Each end of a linear axis's slide needs a cap. It holds a plastic strip guide in place, keeps a lid from sliding out, and is what the arm's rubber buffers touch at the end of travel.

Datum: the slide's end face, midway between its two M4 threads, which lie at ±39.5 mm.
- The slide is 93 mm wide and its top is 11 mm up. A 64 mm wide passage opens in the middle.
- The guide's flange is 3 mm thick and 89 mm wide, reaches 7.7 mm up, and has 6.7 mm holes round the threads. It must not be clamped, since it would creep.
- The lid's end shows from 7 to 11 mm up.
- Buffers, 7.6 mm across, meet the cap at ±28 mm, 4 mm down, with up to 600 N each if the drive pushes on.
- A moving steel strip passes 12.8 mm down.

Outward there is 10 mm of room. 800 a year.

Plastic under a screw head creeps, so the screws must clamp metal only. The cap is milled from 6061-T6 flat bar with a 3.2 mm recess for the flange. Inside the recess two bosses, 6.5 mm across, bear on the slide round the screws, and the flange hangs on them by its holes. In a recess only as deep as the flange is thick, a flange that is moulded 0.1 mm too thick, or swells with damp, would be clamped after all; 0.2 mm of play keeps it free.

Above the recess a 2.5 mm high lip reaches back to the slide's face and stops the lid.

A 4.8 mm web remains in front. A buffer's 600 N, 11.5 mm from a boss, bends it with 6,900 N·mm. On 18 × 4.8² ÷ 6 = 69 mm³ that is 100 MPa, well below yield.

The cap is 90 mm wide and 8 mm thick. It ends 10 mm down, 2.8 mm clear of the strip, and 0.5 mm below the slide's top, so it can't touch the machine's frame. Countersunk M4 screws leave the outside flat for the buffers, and its top edge is rounded to 5 mm.

The part in build123d (millimetres):

```python
"""Slide cap. X runs outward from the slide's end; z = 0 is level with the screws."""

from build123d import *

CLEAR = {3: 3.4, 4: 4.5, 5: 5.5, 6: 6.6, 10: 11.0}
SINK_D = 9.0  # countersink for ISO 10642 M4
LEAD_IN = 0.5
CAP_T, CAP_W, CAP_Z, CAP_TOP, CAP_R, CAP_END_R = 8.0, 90.0, 97.0, 117.5, 5.0, 2.0
CAP_SCREW_Y = 39.5
CAP_SCREW_Z = 107.0
CAP_BOSS = 6.5
WIPER_T = 3.0
WIPER_ROOM = WIPER_T + 0.2  # the recess is deeper than the guide's flange is thick, so that the flange is never clamped
WIPER_TOP = 115.0
LOW = (Align.CENTER, Align.CENTER, Align.MIN)
HANGING = (Align.CENTER, Align.CENTER, Align.MAX)


def on(axis, at, points):
    """Places on the face that looks along axis ("+Z", "-X", ...). Points are x, y on a Z face; y, z on an X face; x, z on a Y face."""
    k = "XYZ".index(axis[1])
    normal = tuple(float(axis[0] + "1") * (i == k) for i in range(3))
    return [Plane(origin=(*p[:k], at, *p[k:]), z_dir=normal).location for p in points]


def holes(places, *steps):
    """Stepped holes: each step is a diameter and its depth."""
    with Locations(*places):
        for d, depth in steps:
            Cylinder(d / 2, depth, align=HANGING, mode=Mode.SUBTRACT)


def sunk(places, d, depth=LEAD_IN):
    """A 90 degree countersink or lead-in that ends at diameter d."""
    with Locations(*places):
        Cone(d / 2, d / 2 + depth, depth, align=HANGING, mode=Mode.SUBTRACT)


def slab(x, y, z, mode=Mode.ADD):
    """A block between two values of each coordinate."""
    with Locations((sum(x) / 2, sum(y) / 2, sum(z) / 2)):
        Box(abs(x[1] - x[0]), abs(y[1] - y[0]), abs(z[1] - z[0]), mode=mode)


def both(size):
    return (-size / 2, size / 2)


screws = [(-CAP_SCREW_Y, 0), (CAP_SCREW_Y, 0)]
with BuildPart() as piece:
    slab((0, CAP_T), both(CAP_W), (CAP_Z - CAP_SCREW_Z, CAP_TOP - CAP_SCREW_Z))
    fillet(piece.edges().filter_by(Axis.Y).group_by(Axis.Z)[-1].sort_by(Axis.X)[-1], CAP_R)
    with BuildSketch():
        RectangleRounded(2 * CAP_T, CAP_W, CAP_END_R)
    extrude(amount=CAP_TOP - CAP_Z, both=True, mode=Mode.INTERSECT)
    slab((0, WIPER_ROOM), both(CAP_W), (CAP_Z - CAP_SCREW_Z, WIPER_TOP - CAP_SCREW_Z), Mode.SUBTRACT)
    with Locations(*on("+X", 0, screws)):
        Cylinder(CAP_BOSS / 2, WIPER_ROOM, align=LOW)
    holes(on("+X", CAP_T, screws), (CLEAR[4], CAP_T))
    sunk(on("+X", CAP_T, screws), CLEAR[4], (SINK_D - CLEAR[4]) / 2)

result = piece.part
```
